- Last pinion before a servo's output. It carries its own driven wheel and turns at up to 475 rpm.
- All heights are from the case floor that it stands on (z = 0, mm).
- Pin: fixed, hardened, 2.005 across.
- Output gear: 38 teeth, module 0.4, 20 degrees, profile shift +0.1, tip 15.95, axis 9.84 away, z 0.3 to 3.8, and up to 0.2 higher when it floats. Ratio 3.8; 1.3 N m on that gear at stall.
- Driven wheel: bronze, bore 4.5, 4.0 thick, runs at z 4.4 to 8.4, comes on from above.
- Another wheel, 10.05 across, turns 6.77 away at z 8.7 to 10.7.
- A cover boss at z 11.15 keeps the part down.
- Grease, no water. 3,000 per year.

At stall the teeth push with 1,300 / (7.6 cos 20°) = 182 N, on a pinion of only 10 teeth. It is 16MnCr5, turned, hobbed and case hardened.

Ten teeth would be undercut without profile shift; +0.55 prevents that and fits the centre distance. The root is then 3.44 mm across and leaves 0.71 mm of wall round the bore. The bore is lapped to 2.02 mm, 0.015 mm over the pin, because play this close to the output shows at the arm.

The teeth are 4.15 mm long and cover the output gear in its whole float. Above them they are turned down to 4.525 mm over 4.0 mm, and these ridges bite into the wheel's bore. A plain neck of 3.2 mm goes on to z 11.0, under the boss. It passes the neighbouring wheel with 0.15 mm to spare, and its long bore steadies the gear against tilting. A 3.3 mm foot carries it on the floor.

The model, in build123d:

```python
"""Pinion 4.

Origin: the middle of the foot's underside. The brief's heights have it lifted by END_PLAY, 0.05, off the case floor; the cover's boss lets it rise 0.2 in all.
The heights in the tables below are from the servo's underside, 12.4 under the case floor.
"""

import math
from collections import namedtuple
from build123d import *

POCKET_FLOOR = 12.4
DECK = 16.0
CAP_TOP = 20.3
LEAD_IN = 0.3
Gear = namedtuple("Gear", "module teeth shift tip")
PRESSURE_ANGLE, BACKLASH = 20, 0.01  # backlash: off each gear's tooth thickness
WHEEL_1 = Gear(0.3, 32, -0.2, 10.05)
PINION_1, WHEEL_2 = Gear(0.3, 18, 0.95, 6.5), Gear(0.3, 33, 0.35, 10.65)
PINION_2, WHEEL_3 = Gear(0.3, 11, 0.55, 4.2), Gear(0.3, 31, 0.3, 10.05)
PINION_3, WHEEL_4 = Gear(0.3, 10, 0.55, 3.85), Gear(0.3, 33, 0.7, 10.85)
PINION_4 = Gear(0.4, 10, 0.55, 5.2)


def involute(angle):
    return math.tan(angle) - angle


def polar(radius, degrees, start=(0, 0)):
    return start[0] + radius * math.cos(math.radians(degrees)), start[1] + radius * math.sin(math.radians(degrees))


Wheel = namedtuple("Wheel", "gear z face bore recess")
WHEELS = {
    1: Wheel(WHEEL_1, 21.1, 1.5, 5.5, None),
    2: Wheel(WHEEL_2, 23.4, 1.6, 3.5, (4.6, 8.4)),
    3: Wheel(WHEEL_3, 21.1, 2.0, 3.5, (4.4, 7.8)),
    4: Wheel(WHEEL_4, 16.8, 4.0, 4.5, (5.7, 8.8)),  # at stall 77 N: 205 MPa at the root and 940 MPa on the flank
}
BORE_EDGE = 0.1
PIN_D = {1: 1.5, 2: 1.5, 3: 1.5, 4: 2.0}
PIN_PLAY = {1: 0.025, 2: 0.025, 3: 0.02, 4: 0.02}  # over the nominal size: the lapped bores, before the wheel's press fit closes them a little; closest where they add most to the backlash
FOOT_RELIEF = (1.7, 1.25)  # in pinion 3, below the reach of the tool that finishes its bore
SPIGOT_PRESS, END_PLAY = 0.025, 0.05
Pinion = namedtuple("Pinion", "gear z steps recess", defaults=[(0, 0)])
PINIONS = {
    1: Pinion(PINION_1, CAP_TOP + END_PLAY, [(3.0, 0.75), (WHEELS[1].bore + SPIGOT_PRESS, WHEELS[1].face), (PINION_1.tip, 2.5)], (4.1, 0.6)),
    2: Pinion(PINION_2, CAP_TOP + END_PLAY, [(2.8, 0.55), (PINION_2.tip, 2.5), (WHEELS[2].bore + SPIGOT_PRESS, WHEELS[2].face)]),
    3: Pinion(PINION_3, DECK + END_PLAY, [(2.55, 0.7), (PINION_3.tip, 4.35), (WHEELS[3].bore + SPIGOT_PRESS, WHEELS[3].face)]),
    4: Pinion(PINION_4, POCKET_FLOOR + END_PLAY, [(3.3, 0.2), (PINION_4.tip, 4.15), (WHEELS[4].bore + SPIGOT_PRESS, WHEELS[4].face), (3.2, 2.6)]),
}
UP = (Align.CENTER, Align.CENTER, Align.MIN)


def tooth_outline(gear):
    """Involute teeth, one of them on +X."""
    angle, pitch = math.radians(PRESSURE_ANGLE), gear.module * gear.teeth / 2
    base, root, tip = pitch * math.cos(angle), pitch + (gear.shift - 1.25) * gear.module, gear.tip / 2
    thickness = gear.module * (math.pi / 2 + 2 * gear.shift * math.tan(angle)) - BACKLASH

    def half(radius):
        return math.degrees(thickness / (2 * pitch) + involute(angle) - involute(math.acos(min(base / radius, 1))))

    radii, step = [root + (tip - root) * k / 5 for k in range(6)], 360 / gear.teeth
    with BuildLine() as tooth:
        Spline([polar(r, -half(r)) for r in radii])
        ThreePointArc(polar(tip, -half(tip)), polar(tip, 0), polar(tip, half(tip)))
        Spline([polar(r, half(r)) for r in reversed(radii)])
        ThreePointArc(polar(root, half(root)), polar(root, step / 2), polar(root, step - half(root)))
    return Face(Wire([edge.rotate(Axis.Z, k * step) for k in range(gear.teeth) for edge in tooth.edges()]))


def turned(steps, bore=0.0):
    """The half section of stacked diameters (diameter, length), in the XZ plane."""
    points, z = [(bore / 2, 0)], 0
    for diameter, length in steps:
        points += [(diameter / 2, z), (diameter / 2, z + length)]
        z += length
    with BuildSketch(Plane.XZ) as section:
        with BuildLine():
            Polyline(*points, (bore / 2, z), close=True)
        make_face()
    return section.sketch


def rims(part, z, diameter):
    """The circular edges of that diameter at that height."""
    return [e for e in part.edges().filter_by(GeomType.CIRCLE) if abs(e.radius - diameter / 2) < 0.004 and abs(e.arc_center.Z - z) < 0.004]


def drill_point(diameter):
    return diameter / 2 / math.tan(math.radians(59))


def pinion_length(k):
    return sum(length for _, length in PINIONS[k].steps)


k = 4

gear, _, steps, (recess, depth) = PINIONS[k]
bore, length = PIN_D[k] + PIN_PLAY[k], pinion_length(k)
blank, teeth = turned(steps, bore), tooth_outline(gear._replace(tip=gear.tip + 0.02))
with BuildPart() as part:
    revolve(blank, Axis.Z)
    if recess:
        with Locations((0, 0, length)):
            Hole(recess / 2, depth)
    chamfer(rims(part, length - depth, bore), BORE_EDGE)
    chamfer(rims(part, 0, bore), LEAD_IN)
    if k == 3:
        relief, deep = FOOT_RELIEF
        Cylinder(relief / 2, deep, align=UP, mode=Mode.SUBTRACT)
        with Locations((0, 0, deep)):
            Cone(relief / 2, 0, drill_point(relief), align=UP, mode=Mode.SUBTRACT)
    extrude(teeth, length, mode=Mode.INTERSECT)

result = part.part
```
